Two of the guide rollers under a linear carriage don't need adjusting. Each wants a plain, rigid axle. Heights are measured down from the carriage's underside.

- Carriage: a round recess, 9 mm across and 3.5 mm deep, with a 5.3 mm hole on up to the seat of an M5 × 12 screw's head, 7.5 mm above the underside.
- Roller: middle plane 8 mm down. It turns on two 688 bearings (8 × 16 × 5 mm, inner ring 10.6 mm outside) with a 1 mm shim between the inner rings.
- The bearings must be clamped by their inner rings only, and the roller must come off from below.
- Load in the worst impact: 200 N vertical, 14 mm from the axis, and 200 N sideways at the middle plane.
- Number needed: 600 a year, for dry indoor use.

The axle must sit square on the carriage and clamp the bearings without touching their outer rings. It is a short round part, so I turn it from free-cutting steel and blacken it.

An 8.96 mm spigot, 3 mm high, centres it in the recess. A 13 mm collar takes the tilting load on the carriage's face. Below it a 10.4 mm shoulder stands 0.5 mm proud and meets only the inner ring. That places the first bearing 2.5 mm down and the roller's middle at 8 mm.

The journal is 8 mm across and 10.8 long, 0.2 mm shorter than bearings and shim. A washer and screw from below therefore clamp the stack and not the axle's end.

One M5 thread runs right through and serves the screws from both sides. The weakest section is the journal round that thread. Even if both loads add up to 4 N m, it sees 4,000 / 43 mm³ = 93 MPa.

CAD program (build123d, mm):

```python
"""Fixed axle."""

from build123d import *

EDGE = 0.3  # chamfers on the ends of the spigot and the journal
B688 = (8, 16, 5, 10.6)
TRACK_Z = 1.5
BAR_Z = 9.5
ROLLER_RIB = 1
ROLLER_W = 2 * B688[2] + ROLLER_RIB
SPIGOT_D = 9
SPIGOT_H = 3
SPIGOT_PLAY = 0.04
COLLAR_D, COLLAR_H, SHOULDER_D = 13, 2, 10.4
AXLE_DROP = BAR_Z - TRACK_Z - ROLLER_W / 2
JOURNAL_L = ROLLER_W - 0.2
AXLE_THREAD = 5


def outline(corners):
    """A face through corners (x, y) or (x, y, radius), taken anticlockwise."""
    if sum(a[0] * b[1] - b[0] * a[1] for a, b in zip(corners, corners[1:] + corners[:1])) < 0:
        corners = corners[::-1]
    with BuildSketch() as sketch:
        with BuildLine():
            FilletPolyline(*[c[:2] for c in corners], radius=[c[2] if len(c) > 2 else 0 for c in corners], close=True)
        make_face()
    return sketch.sketch


def turned(profile, mode=Mode.ADD):
    """Revolves (diameter, z) points about z."""
    revolve(Plane.XZ * outline([(d / 2, z) for d, z in profile]), Axis.Z, mode=mode)


AXLE_END = -AXLE_DROP - JOURNAL_L


def journal_and_collar():
    """The collar's face is z = 0; the journal hangs below it."""
    journal = B688[0]
    turned([(0, AXLE_END), (journal - 2 * EDGE, AXLE_END), (journal, AXLE_END + EDGE), (journal, -AXLE_DROP), (SHOULDER_D, -AXLE_DROP),
            (SHOULDER_D, -COLLAR_H), (COLLAR_D, -COLLAR_H), (COLLAR_D, 0), (0, 0)])


def spigot_profile(height):
    spigot = SPIGOT_D - SPIGOT_PLAY
    return [(spigot - 2 * EDGE, height), (spigot, height - EDGE), (spigot, 0)]


with BuildPart() as axle:
    journal_and_collar()
    turned([(0, SPIGOT_H), *spigot_profile(SPIGOT_H), (0, 0)])
    Hole(AXLE_THREAD / 2)

result = axle.part
```
